- Gas passage from a hot vacuum chamber, through its insulation, to a threaded coupling for a valve or gauge.
- Heights in mm from the top face of the chamber's roof.
- Chamber roof: plate 4.76 thick with a 7 mm hole, welded from both sides.
- Insulation board: height 13 to 38, with an 18 mm hole.
- Coupling: 16 across and 16 long, with an 8.4 mm bore in its lower 6 mm. Its top must stand at 61.2, so that the valve's hexagon ends up level with the cabinet's roof.
- The valve's own seat has a 3 mm bore, which should remain the narrowest point.
- Load: 100 N sideways from a hose, at height 76.
- Chamber end up to 200 °C; the valve is turned by hand, so little heat should reach it.
- Vacuum-tight; air, nitrogen and water vapour.
- Three per oven, 1,200 a year.

This stub must be stiff enough for a pull on the hose, yet carry little heat up to the valve. Stainless 304 suits both, and it welds to the chamber and the coupling. It is turned from 11.1 mm bright bar whose outside stays as delivered, and passivated after welding.

The pull bends it most at the chamber's roof: 100 x 76 / 132 mm³ = 58 MPa, where 304 yields at about 145 MPa at 200 °C. With its ends 120 °C apart, it conducts about 16 x 84e-6 x 120 / 0.045 = 3.6 W.

A spigot on each end places it for welding. The lower one, 6.8 mm across, fills the roof's thickness, so it can be sealed from inside. The upper one, 8.1 mm across, enters the coupling by 2 mm. The 45.2 mm between the shoulders sets the coupling's height.

The bore is 4 mm, wider than the valve's 3 mm seat. It is drilled from both ends, so that each hole is only about 26 mm deep.

CAD program (OpenSCAD, mm):

```openscad
// Port. A stub through the insulation; its spigots place it in the roof and in its coupling.

$fn = 96;

WALL = 4.76;
TOP = 368;
ROOM_H = 197;
AXIS_Z = 199;
WALL_Z = ROOM_H / 2 + WALL;
VALVE_Z = TOP;
NPT_PITCH = 0.941;
NPT_HAND_TIGHT = 4.1;
NPT_MADE_UP = NPT_HAND_TIGHT + 2.5 * NPT_PITCH;  // two to three turns by spanner, until the nipple points to the rear
PORT_D = 11.112;
PORT_HOLE = 7;
PORT_BORE = 4;
COUPLING = [16, 16];
COUPLING_BORE = 8.4;
TAIL = 11;
PORT_TOP = VALVE_Z - TAIL + NPT_MADE_UP;
PORT_L = PORT_TOP - COUPLING[1] - AXIS_Z - WALL_Z;

eps = 0.01;

// A solid of revolution about z through rows of [diameter, z].
module turned(rows) {
    rotate_extrude()
        polygon(concat(
            [[0, rows[0][1]]],
            [for (row = rows) [row[0] / 2, row[1]]],
            [[0, rows[len(rows) - 1][1]]]
        ));
}

module bored(bore, rows) {
    bottom = rows[0][1];
    top = rows[len(rows) - 1][1];
    difference() {
        turned(rows);
        translate([0, 0, bottom - eps])
            cylinder(d = bore, h = top - bottom + 2 * eps);
    }
}

PORT_NOSE = [PORT_HOLE - 0.2, -WALL];
PORT_SPIGOT = [COUPLING_BORE - 0.3, PORT_L + 2];

bored(PORT_BORE, [
    PORT_NOSE,
    [PORT_NOSE[0], 0],
    [PORT_D, 0],
    [PORT_D, PORT_L],
    [PORT_SPIGOT[0], PORT_L],
    PORT_SPIGOT
]);
```
